At the front corner of a rail trolley, a bent sheet hood shields a travel switch, and its lid also carries a tag reader. Measure x rearward from the hood's front face and y outward from the rail's centre, in mm. The hood's walls run along x = 0 from y = 58, along y = 155, and back along x = 110 to y = 118, with outside corners of radius 35. The lid rests on the edge of a 10 thick upright, y = 42 to 52, with M5 threads at x = 55 and 110. The reader, 240 g and 78 × 94, is centred on (36, 86) and takes M4 screws at (11, 56), (11, 124) and (55, 124), which reach 4 below it. The switch is pushed rearward with up to 60 N. 120 a year.

This lid is the hood's only hold on the trolley, so it must be stiff as well as flat. It is laser-cut from 4 mm S235, welded to the walls and powder coated with them. Four millimetres also gives the reader's M4 screws full use of their 4 mm reach, in threads cut straight into the plate.

The outline follows the walls with their 35 mm corners. On the inner side it runs in to y = 39, over the upright's edge, and a tongue reaches 9 mm past the hood's rear wall to take in the second screw. Both M5 holes are countersunk, because the reader lies over the first one.

A window of 54 × 52 mm with 8 mm corners is cut out under the reader, which covers it. It saves 54 × 52 × 4 mm³ of steel, about 90 g.

CAD program (CadQuery, mm):

```python
"""Hood top. x runs rearward, with the hood's front face at x = -195; y = 0 is the rail's centre, and outward is -y. The underside lies on z = 0."""

import cadquery as cq

TROLLEY_X = 40
UPRIGHT_Y = 42
UPRIGHT_T = 10
TOP_SCREWS = (125, 180)
HOOD_X = (-195, -85)
HOOD_Y = (58, 155)
HOOD_R = 35
HOOD_TOP_T = 4
READER_XY = (-159, -86)
READER_SCREWS = (44, 68)
HOOD_WINDOW = (54, 52, 8)  # under the reader, it lightens the hood
CLEAR = {3: 3.4, 4: 4.5, 5: 5.5, 6: 6.6, 8: 9, 10: 11, 12: 13.5}


def corners_of(w, h, x=0, y=0):
    return [(x + i * w / 2, y + j * h / 2) for i in (-1, 1) for j in (-1, 1)]


def outline(*corners, depth):
    """A polygon; a third number rounds that corner."""
    body = cq.Workplane("XY").polyline([c[:2] for c in corners]).close().extrude(depth)
    for x, y, *radius in corners:
        if radius and radius[0]:
            body = body.edges(cq.selectors.NearestToPointSelector((x, y, depth / 2))).fillet(radius[0])
    return body


def oblong(w, h, r, depth, x=0, y=0):
    return cq.Workplane("XY", origin=(x, y, 0)).rect(w, h).extrude(depth).edges("|Z").fillet(r)


TOP_HOLES = [[(TROLLEY_X + end * u, -UPRIGHT_Y - UPRIGHT_T / 2) for u in TOP_SCREWS] for end in (-1, 1)]
READER_HOLES = corners_of(*READER_SCREWS, READER_XY[0] - 3, READER_XY[1] - 4)[:3]

inner, (front, back) = 3 - UPRIGHT_Y, HOOD_X
top = outline(
    (front, inner, 3),
    (front, -HOOD_Y[1], HOOD_R),
    (back, -HOOD_Y[1], HOOD_R),
    (back, -66, 5),
    (back + 9, -57, 5),
    (back + 9, inner, 3),
    depth=HOOD_TOP_T,
)

# Holes for ISO 10642 screws, then the reader's
top = (
    top.faces(">Z")
    .workplane(origin=(0, 0, 0))
    .pushPoints(TOP_HOLES[0])
    .cskHole(CLEAR[5], 2 * 1.12 * 5, 90)
    .pushPoints(READER_HOLES)
    .hole(4)
)
top = top.cut(oblong(*HOOD_WINDOW, HOOD_TOP_T, READER_XY[0], READER_XY[1] - 4))

result = top
```
